- This gear passes the turning of a rack-driven shaft to the rotor of a height gauge's sensor. Any slip or looseness on the shaft becomes reading error.
- Datum: the upper face of the lower gear plate, on the shaft's axis. The upper plate lies 5.0 mm above.
- Shaft: hardened steel, 3.97 mm across up to 2.2 mm above the datum, then 3.02 mm up to 4.9 mm.
- Driven pinion: 18 teeth, module 0.4, 20°, axis 12.6 mm away, toothed from 0 to 2.5 mm.
- Room: a neighbouring gear's teeth come within 11.2 mm of the axis, and a boss of the cast housing within 10.1 mm.
- Load: a spring in the train keeps 5 N mm on the gear. It turns at up to 10.6 turns a second.
- Enclosed, 10 to 30 °C.
- 3,000 a year.

The centre distance gives 2 x 12.6 / 0.4 - 18 = 45 teeth, so the rotor turns 2.5 times as fast as the shaft. The gear is 18.8 mm across its tips and clears the neighbouring gear by 1.8 mm and the boss by 0.7 mm.

The toothed disc is 2 mm thick and lies within the pinion's 2.5 mm. The tooth force is only 5 / 9 = 0.56 N, so brass C360 is strong enough, and it turns and hobs cleanly.

The shaft is thick where the disc sits, and the gear has to hold on the thinner part above. A 7 mm hub therefore rises 2.8 mm from the disc. Its 3.0 mm bore presses on the 3.02 mm seat over 2.7 mm, which leaves no play and needs no screw. Below that, the bore opens to 4.2 mm and clears the thick journal.

The gear is 4.8 mm high in a 5.0 mm space. It runs 0.1 mm off either plate, and its disc keeps the shaft from sliding back out of them.

The part in CadQuery (millimetres):

```python
"""Fast gear. z = 0 is its underside, 0.1 mm above the brief's datum."""

from math import acos, cos, degrees, pi, radians, sin, tan
import cadquery as cq

EDGE = 0.2
BACKLASH = 0.03
TRAIN_M = 0.4
GEAR_TEETH = 45
FLOAT = 0.1
JOURNAL_D = 4
ARBOR_D = 3
GEAR_T = 2
ARBOR_L = 2.7
GEAR_D = TRAIN_M * (GEAR_TEETH + 2)
HUB_D = 7
HUB_L = ARBOR_L + FLOAT


def polar(r, angle):
    return r * cos(radians(angle)), r * sin(radians(angle))


def teeth(module, count, backlash=BACKLASH):
    """A 20 degree involute wheel, one tooth on +x."""
    pitch, pressure = module * count / 2, radians(20)
    base, root, tip = pitch * cos(pressure), pitch - 1.25 * module, pitch + module
    half = lambda r: degrees((pi * module / 2 - backlash) / (2 * pitch) + tan(pressure) - pressure - tan(acos(base / r)) + acos(base / r))
    out = tip + 0.1 * module
    wheel = cq.Workplane("XY").moveTo(*polar(root, -half(root)))
    for k in range(count):
        at = 360 * k / count
        if k > 0:
            wheel = wheel.lineTo(*polar(root, at - half(root)))
        wheel = (
            wheel.threePointArc(polar(pitch, at - half(pitch)), polar(out, at - half(out)))
            .lineTo(*polar(out, at + half(out)))
            .threePointArc(polar(pitch, at + half(pitch)), polar(root, at + half(root)))
        )
    return wheel.close()


wheel = (
    cq.Workplane("XY")
    .circle(GEAR_D / 2)
    .extrude(GEAR_T)
    .edges("%CIRCLE")
    .chamfer(EDGE)
    .intersect(teeth(TRAIN_M, GEAR_TEETH).extrude(GEAR_T))
)

hub = (
    cq.Workplane("XY")
    .workplane(offset=GEAR_T)
    .circle(HUB_D / 2)
    .extrude(HUB_L)
    .faces(">Z")
    .edges()
    .chamfer(EDGE)
)

result = (
    wheel.union(hub)
    .faces("<Z")
    .workplane(origin=(0, 0, 0))
    .cboreHole(ARBOR_D, JOURNAL_D + 2 * 0.1, GEAR_T + FLOAT)
)
```
